This part joins the folding joint of a drone's arm to the motor pod, and the motor's cables run inside it.

Datum: the seat in the joint's socket.
- The socket is bored 35.3 mm and 36.5 mm deep. An M3 screw enters from one side at 16.5 mm.
- The pod's slit neck is bored 35.1 mm. It starts at 257 mm and has its seat at 310 mm. An M3 screw enters from the same side at 273 mm.
- The rotor's upright axis is at 355 mm.

The rotor lifts with up to 150 N. The two screws also set the motor upright, so their holes must agree in angle. The cable passages at both ends are 30 mm wide and must not be narrowed. It flies in rain, from -10 to 45 °C. Yearly need: 240.

Bending at the socket's mouth decides the section. The rotor's 150 N acts 318.5 mm beyond it, which makes 48 N m.

I take drawn 7075 tube, 35 mm across with a 1 mm wall. Its section modulus is 883 mm³, so the stress is 54 MPa, against a yield of roughly 500 MPa. The rotor end rises about 1.5 mm. The 33 mm bore leaves the 30 mm cable passages free.

The tube is sawn to 310 mm and fills the distance between the seats. Two 3.2 mm holes, at 16.5 and 273 mm, go through one wall only. They lie at the side, where upward bending causes almost no stress. Both are drilled in one jig, because any angle between them would tilt the motor. Anodising protects the tube from rain.

CAD program (CadQuery, mm):

```python
"""Outer tube."""

import cadquery as cq

WHEELBASE = 1393
ROTOR_R = WHEELBASE / 2
OUTER_D = 35
TUBE_WALL = 1
FOLD_R = 316
OUTER_SEAT = 25.5
OUTER_SCREW = 42
NECK_SEAT = -45
OUTER_LENGTH = ROTOR_R + NECK_SEAT - FOLD_R - OUTER_SEAT
POD_PIN_X = -82

OUTER_TUBE_HOLES = (OUTER_SCREW - OUTER_SEAT, OUTER_LENGTH + POD_PIN_X - NECK_SEAT)
PIN_HOLE = 3.2

pins = (
    cq.Workplane("YZ", origin=(-OUTER_D, 0, 0))
    .pushPoints([(0, z) for z in OUTER_TUBE_HOLES])
    .circle(PIN_HOLE / 2)
    .extrude(OUTER_D)
)

result = (
    cq.Workplane("XY")
    .circle(OUTER_D / 2)
    .circle(OUTER_D / 2 - TUBE_WALL)
    .extrude(OUTER_LENGTH)
    .cut(pins)
)
```
